A laser head hangs beside a robot's tool flange, not under it. This part joins the flange to the upright plate that carries the head.

Datum: flange axis and flange face; x points toward the head.
- Flange ISO 9409-1-50-4-M6: four M6 at 45° on a 50 mm circle, recess 31.5 mm H7 and 6 mm deep, 6 mm dowel at x = 25 mm standing 6 mm proud.
- Upright: its face lies 35 mm to one side of the axis and ends at x = 216 mm. On a line 7 mm below the flange face it has holes for M6 screws at x = 132, 166 and 200 mm, and for 5 mm pins at 112 and 184 mm.
- Tool mass 12 kg at x = 183 mm and 91 mm to the upright's side, in any position.
- The head must return to its place after removal.
- Shop air, some spatter. 300 a year.

Stiffness decides the section. At 70 by 14 mm, 12 kg at x = 183 mm bends the plate by about 0.12 mm, counted from the flange's edge, and its 91 mm to the side add up to 0.1 mm by twist. Stress is no concern: 118 N × 165 mm over the 48 mm of width that two counterbores leave is about 12 MPa. I take 6061, milled from plate.

A spigot 4 mm high, milled in one piece with the plate, centres it in the flange's recess, and a 6 mm hole takes the dowel. The M6 heads sit in 7 mm counterbores from below, with 7 mm of metal under them.

With 14 mm of thickness, the upright's hole line runs through the middle of the edge, which leaves 4 mm on each side of the M6 threads. One round and one diamond pin bring the upright back to its place. One corner at the flange end has a 40 mm radius.

The part in CadQuery (millimetres):

```python
"""Offset plate. The origin lies on the flange axis, 105 mm above the flange face; z points up into the robot, and the upright's face is at y = -35."""

import math
import cadquery as cq

FLANGE = 105
FIT = 0.04  # play as drawn, taken off the spigot; made to 31.5 h7, it has 0.025 mm on average in the H7 recess
PITCH = {3: 0.5, 4: 0.7, 5: 0.8, 6: 1.0, 8: 1.25, 10: 1.5, 12: 1.75}
CLEARANCE = {3: 3.4, 4: 4.5, 5: 5.5, 6: 6.6, 8: 9, 10: 11, 12: 13.5, 16: 18}
COUNTERBORE = {3: 6.5, 4: 8, 5: 9.5, 6: 11, 8: 14, 10: 17}
TOOL_PCD = 50
TOOL_RECESS = (31.5, 6)
TOOL_DOWEL = 6
BRACKET_X, BRACKET_W, BRACKET_T, BRACKET_SPIGOT = (-48, 216), 70, 14, 4
TOOL_SCREW = 6
UPRIGHT_SCREW, UPRIGHT_SCREW_LENGTH, UPRIGHT_SCREW_HEAD = 6, 16, 5
UPRIGHT_SCREWS = [(x, 0) for x in (132, 166, 200)]
UPRIGHT_DOWEL, UPRIGHT_DOWEL_LENGTH = 5, 12
UPRIGHT_DOWELS = [(112, 0), (184, 0)]

x0, x1 = BRACKET_X
half = BRACKET_W / 2
top = cq.Workplane("XY", origin=(0, 0, -FLANGE))
upright = cq.Workplane("XZ", origin=(0, -half, -FLANGE - BRACKET_T / 2))

# The floor of the tapped holes.
tapped_depth = UPRIGHT_SCREW_LENGTH - UPRIGHT_SCREW_HEAD + math.ceil(2.5 * PITCH[UPRIGHT_SCREW] + 0.5)
# Reamed holes, a millimetre deeper than the dowels reach.
dowel_depth = UPRIGHT_DOWEL_LENGTH / 2 + 1

plate = (
    cq.Workplane("XY", origin=((x0 + x1) / 2, 0, -FLANGE - BRACKET_T))
    .box(x1 - x0, BRACKET_W, BRACKET_T, centered=(True, True, False))
    .edges("|Z and (not (<X and >Y))")
    .fillet(3)
    .edges("<X and >Y")
    .fillet(40)
    .copyWorkplane(top)
    .circle((TOOL_RECESS[0] - FIT) / 2)
    .extrude(BRACKET_SPIGOT)
    # Clearance holes, with counterbores over the heads' seats.
    .faces("<Z")
    .workplane(origin=(0, 0, 0))
    .polarArray(TOOL_PCD / 2, 45, 360, 4)
    .cboreHole(CLEARANCE[TOOL_SCREW], COUNTERBORE[TOOL_SCREW], BRACKET_T - 7)
    .copyWorkplane(top)
    .pushPoints([(TOOL_PCD / 2, 0)])
    .hole(TOOL_DOWEL, 8)
    .copyWorkplane(upright)
    .pushPoints(UPRIGHT_SCREWS)
    .hole(UPRIGHT_SCREW, tapped_depth)
    .copyWorkplane(upright)
    .pushPoints(UPRIGHT_DOWELS)
    .hole(UPRIGHT_DOWEL, dowel_depth)
)

result = plate
```
